- Fixes a landing leg under a drone's arm. Datum: the arm's flat underside on the leg's axis; distances in mm.
- That flat is 11.4 wide, runs along the arm and has 45° bevels rising from both edges. The socket must not turn on it.
- Above the flat is an M4 thread, from 1.15 to 6.7 up. No screw may go higher, as motor leads pass there.
- The leg tube, 17 × 15, ends 8.3 below the flat and pushes upward there.
- Two M2.5 screws hold tube and collar, across the arm, 17.3 below the flat. Their tips end 4.5 from the axis.
- A coil spring, 13 outside and 9.8 inside, presses up with 30 to 57 N, 27.3 below the flat.
- Hard landing: 135 N in all.
- 800 a year.

One turned piece of 6061-T6 meets all three neighbours below. A 14.8 mm spigot enters the tube, a 19 mm shoulder takes the tube's end, and the spigot's lower face is the spring's seat. That face runs from 8 mm to 13.6 mm across inside its chamfer, so the whole spring wire bears on it.

The top is milled to a saddle 11.5 mm wide whose flanks rise 3.4 mm along the arm's bevels. With it, a single central bolt is enough, because the bevels stop the socket from turning.

The M4 bolt goes up through the 8 mm bore, which passes its 7 mm head. Its seat lies 5.3 mm under the flat, so a 12 mm bolt ends exactly 6.7 mm above it, using all the thread and staying out of the leads' way.

The bore leaves a 3.4 mm wall. The leg screws get 2.9 mm of thread in it and stop short of the bore.

The part in build123d (millimetres):

```python
"""Leg socket. z is up from the ground, with the arm's flat underside at z = 151.3; x runs along the arm."""

from build123d import *

ARM_Z = 164.5
CLEAR = {2: 2.4, 2.2: 2.5, 2.5: 2.8, 3: 3.4, 4: 4.3}
TUBE_PLAY = 0.2
NECK_W = 26.4
NECK_EDGE = 7.5
LEG_D = 17
LEG_BORE = 15
LEG_TOP = 143
SOCKET_D = 19
SOCKET_TOP = ARM_Z - NECK_W / 2
LEG_SCREW_Z = 134
SOCKET_LOW, SOCKET_SEAT, SOCKET_BORE = 124, 146, 8
SADDLE_W, SADDLE_H = NECK_W - 2 * NECK_EDGE + 0.1, 3.4  # it locates and clocks the socket on the arm
UP, DOWN = (0, 0, 1), (0, 0, -1)
ON_BASE = (Align.CENTER, Align.CENTER, Align.MIN)


def mirrored(half):
    """A whole outline from its right half."""
    return half + [(-x, y) for x, y in half[::-1] if x]


def drill(at, along, d, depth):
    with Locations(Plane(at, z_dir=along)):
        Cylinder(d / 2, depth, align=ON_BASE, mode=Mode.SUBTRACT)


def half_section(points):
    """The sketch of a turned piece from (radius, z) corners."""
    with BuildSketch(Plane.XZ, mode=Mode.PRIVATE) as section:
        Polygon(*points, align=None)
    return section.sketch


SOCKET_OUTSIDE = [((LEG_BORE - TUBE_PLAY) / 2 - 0.6, SOCKET_LOW), ((LEG_BORE - TUBE_PLAY) / 2, SOCKET_LOW + 0.6), ((LEG_BORE - TUBE_PLAY) / 2, LEG_TOP), (SOCKET_D / 2 - 0.4, LEG_TOP),
                  (SOCKET_D / 2, LEG_TOP + 0.4), (SOCKET_D / 2, SOCKET_TOP + SADDLE_H)]

with BuildPart() as socket:
    revolve(half_section([(0, SOCKET_LOW), *SOCKET_OUTSIDE, (0, SOCKET_OUTSIDE[-1][1])]), Axis.Z)
    with BuildSketch(Plane.YZ.offset(-SOCKET_D / 2)):
        Polygon(*mirrored([(SADDLE_W / 2, SOCKET_TOP), (SADDLE_W / 2 + SADDLE_H, SOCKET_TOP + SADDLE_H)]), align=None)
    extrude(amount=SOCKET_D, mode=Mode.SUBTRACT)
    drill((0, 0, SOCKET_SEAT), DOWN, SOCKET_BORE, SOCKET_SEAT - SOCKET_LOW)
    drill((0, 0, SOCKET_SEAT), UP, CLEAR[4], SOCKET_D)
    drill((0, -LEG_D, LEG_SCREW_Z), (0, 1, 0), 2.5, 2 * LEG_D)

result = socket.part
```
